This part joins a crane-hung glass gripper's cabinet to its lifting ring. Datum: the pad frame's turning axis where it meets the frame's cabinet-side face; y toward the glass, z up.

- Below: two 60 x 60 mm square tubes run sideways, one from each side of the part, at y -110 to -50 and z 758 to 818. A 4 mm roof lies on them.
- Above: a round boss for the ring, 70 mm long, z 1,340 to 1,410, axis at y 15. Its flat faces the cabinet at y -10.
- Keep clear: the turning arms sweep a radius of 1,315 mm at every y above -27.

The hook pulls with 12.2 kN at y 15, z 1,559. With the worst pane the line of pull leans, and at roof height it passes y 56 and 30 mm to one side. Outdoor use. We build 40 a year.

The pull has to get from the tubes up past the arms and then forward over them, so the part is a cranked post. All of that lies in one plane. One laser-cut S355 plate, 25 mm thick, does it without a joint at the bend.

The foot is 70 mm wide and runs down to z 753. It stands 5 mm proud of the tubes in front, behind and below, which leaves room for the fillet welds. The post's glass-side face at y -45 clears the arms by 18 mm. The nose starts at z 1,345, above their sweep, and is 60 mm high, so the boss overhangs it by 5 mm at each end for its weld.

At the roof the pull is 136 mm from the post's middle: 81 MPa in bending, 50 from the sideways lean and 7 direct, together about 140 MPa. The post tapers to 55 mm at the top, where the lever is shorter. The inner corner has a 30 mm radius to spread the stress, the outer one 70 mm.

The model, in FreeCAD:

```python
"""Lifting bail. Rises past the arms' sweep and is cranked over them, which brings the hook nearly above the load.

Its X is the brief's y and its Y the brief's z, from the same datum. Its Z runs sideways from one face of the plate, whose middle, at Z 12.5, lies in line with the turning axis.
"""

import FreeCAD as App
import Part
from FreeCAD import Vector

SWIVEL_Y = 15  # between the centres of mass, empty and loaded, so that upright pads hang within 3 degrees of plumb
TOP_Z = 822
ROOF_T = 4
ROOF_Z = TOP_Z - ROOF_T
TOP_BEAM = 60
TOP_BEAM_Y = -80
BAIL_T, BAIL_MARGIN = 25, 5  # it stands out round the top beam for the weld
BAIL_NECK, BAIL_THROAT, BAIL_NOSE, BAIL_BENDS = 55, 1345, 60, (30, 70)  # the arms' tips pass under its nose
BAIL_FRONT, BAIL_BACK, BAIL_FOOT = TOP_BEAM_Y - TOP_BEAM / 2 - BAIL_MARGIN, TOP_BEAM_Y + TOP_BEAM / 2 + BAIL_MARGIN, ROOF_Z - TOP_BEAM - BAIL_MARGIN
BOSS_FLAT = 25

neck, nose, top = BAIL_BACK - BAIL_NECK, SWIVEL_Y - BOSS_FLAT, BAIL_THROAT + BAIL_NOSE
plan = [(BAIL_FRONT, BAIL_FOOT), (BAIL_BACK, BAIL_FOOT), (BAIL_BACK, BAIL_THROAT), (nose, BAIL_THROAT), (nose, top), (neck, top), (BAIL_FRONT, TOP_Z)]
outline = Part.makePolygon([Vector(x, y, 0) for x, y in plan + plan[:1]])
p = Part.Face(outline).extrude(Vector(0, 0, BAIL_T))
for corner, r in zip(((BAIL_BACK, BAIL_THROAT), (neck, top)), BAIL_BENDS):
    middle = Vector(*corner, BAIL_T / 2)
    p = p.makeFillet(r, [e for e in p.Edges if e.CenterOfMass.distanceToPoint(middle) < 0.01])

result = p
Part.show(result)
```
